The tip of a laser engraver's arm needs closing over its belt idler, and the same piece is the front stop for the head. One per machine, 4,000 a year.

Datum: the idler's axle, with z = 0 at the underside of the 2 mm plate that carries it. That plate is 19.6 mm wide with a round nose, and has a 2.4 mm hole 12.3 mm behind the axle. The 20 mm square arm begins 16 mm behind the axle, from z = 2 to 22. The idler is 18 mm across. The belt's runs leave x = ±5.3 free between them. The axle screw's head is 5.5 mm across, z = 16.3 to 19.3.

The head's 24 mm wheel rolls above the arm with its centre at z = 32. It must be free to come within 29 mm behind the axle, and may then strike with 44 N. The cap goes on last, from above, and comes off for belt changes.

The blow matters more than the closing. The wheel meets the cap's upper rear edge and pushes it forward, and a single small screw in plastic shouldn't take 44 N again and again. So a socket hangs from the roof over the axle screw's head, with a 5.7 mm bore round the 5.5 mm head and 2 mm of overlap. The steel axle takes the knock.

I mould it in ABS with 1.6 mm walls. It's open below and behind, so it drops over idler and belt. The sides have 0.6° of draft and the open end leans 3°, where the mould's halves shut on each other. At the top the rim is 18.8 mm behind the axle, and the wheel stops with its centre at 27.5 mm.

One tapping screw from below holds the cap down. Its boss is 4.6 mm across at the foot and stands on the plate between the belt's runs. The roof clears the arm by 0.2 mm, and its outer edges are rounded 0.8 mm.

CAD program (CadQuery, mm):

```python
"""End cap. Goes on last, over the idler and its belt."""

import math
import cadquery as cq

SHUT_DRAFT = 3
FILLET = 0.5
RAIL_H = 20
RAIL_TOP = 93
RAIL_Z = RAIL_TOP - RAIL_H / 2
IDLER_W = 8.6
BEARING_W = 5
SHIM_T = 1
WHEEL_STACK = BEARING_W + SHIM_T / 2
SPACER_L = 6
PLATE_OFF = WHEEL_STACK + SPACER_L
CARRIAGE_T = 4
CARRIAGE_Z = RAIL_Z + PLATE_OFF
ARM_W = 20
ARM_UNDER = CARRIAGE_Z + CARRIAGE_T
ARM_Z = ARM_UNDER + ARM_W / 2
IDLER_PLATE_T = 2
CAP_W, CAP_REAR, CAP_WALL, CAP_ROOF, CAP_DRAFT, CAP_EDGE = 23.8, 20, 1.6, 1.6, 0.6, 0.8
CAP_Z = ARM_UNDER - IDLER_PLATE_T
CAP_H = IDLER_PLATE_T + ARM_W + 0.2 + CAP_ROOF
CAP_SCREW_Y, CAP_BOSS_D, CAP_PILOT_L, CAP_SOCKET_D, CAP_SOCKET_BORE = 12.3, 4.6, 9, 8, 5.7
CAP_SOCKET_Z = ARM_Z + IDLER_W / 2 + 1 - CAP_Z


def cap_body(inset=0, rear=CAP_REAR, height=CAP_H):
    def plan(z):
        r = CAP_W / 2 - inset - z * math.tan(math.radians(CAP_DRAFT))
        mouth = rear - z * math.tan(math.radians(SHUT_DRAFT))  # the open end leans
        return (
            cq.Workplane("XY", origin=(0, 0, z))
            .moveTo(r, 0)
            .lineTo(r, mouth)
            .lineTo(-r, mouth)
            .lineTo(-r, 0)
            .threePointArc((0, -r), (r, 0))
            .close()
            .val()
        )

    body = cq.Workplane(obj=cq.Solid.makeLoft([plan(0), plan(height)], True))
    return body.faces(">Z").edges("not >Y").fillet(FILLET if inset else CAP_EDGE)


roof = CAP_H - CAP_ROOF
socket = cq.Vector(0, 0, CAP_SOCKET_Z)  # sits over the axle's head, which takes the knock of the head's wheel
screw = cq.Vector(0, CAP_SCREW_Y, IDLER_PLATE_T)

cap = (
    cap_body()
    .cut(cap_body(CAP_WALL, CAP_REAR + 1, roof))
    .union(cq.Workplane(obj=cq.Solid.makeCone(CAP_SOCKET_D / 2, CAP_SOCKET_D / 2 + 0.1, roof - CAP_SOCKET_Z, socket)))
    .cut(cq.Workplane(obj=cq.Solid.makeCone(CAP_SOCKET_BORE / 2, CAP_SOCKET_BORE / 2 - 0.1, roof - CAP_SOCKET_Z, socket)))
    .union(cq.Workplane(obj=cq.Solid.makeCone(CAP_BOSS_D / 2, CAP_BOSS_D / 2 + 0.2, roof - IDLER_PLATE_T, screw)))
    .cut(cq.Workplane(obj=cq.Solid.makeCone(0.9, 0.8, CAP_PILOT_L, screw)))
)

result = cap
```
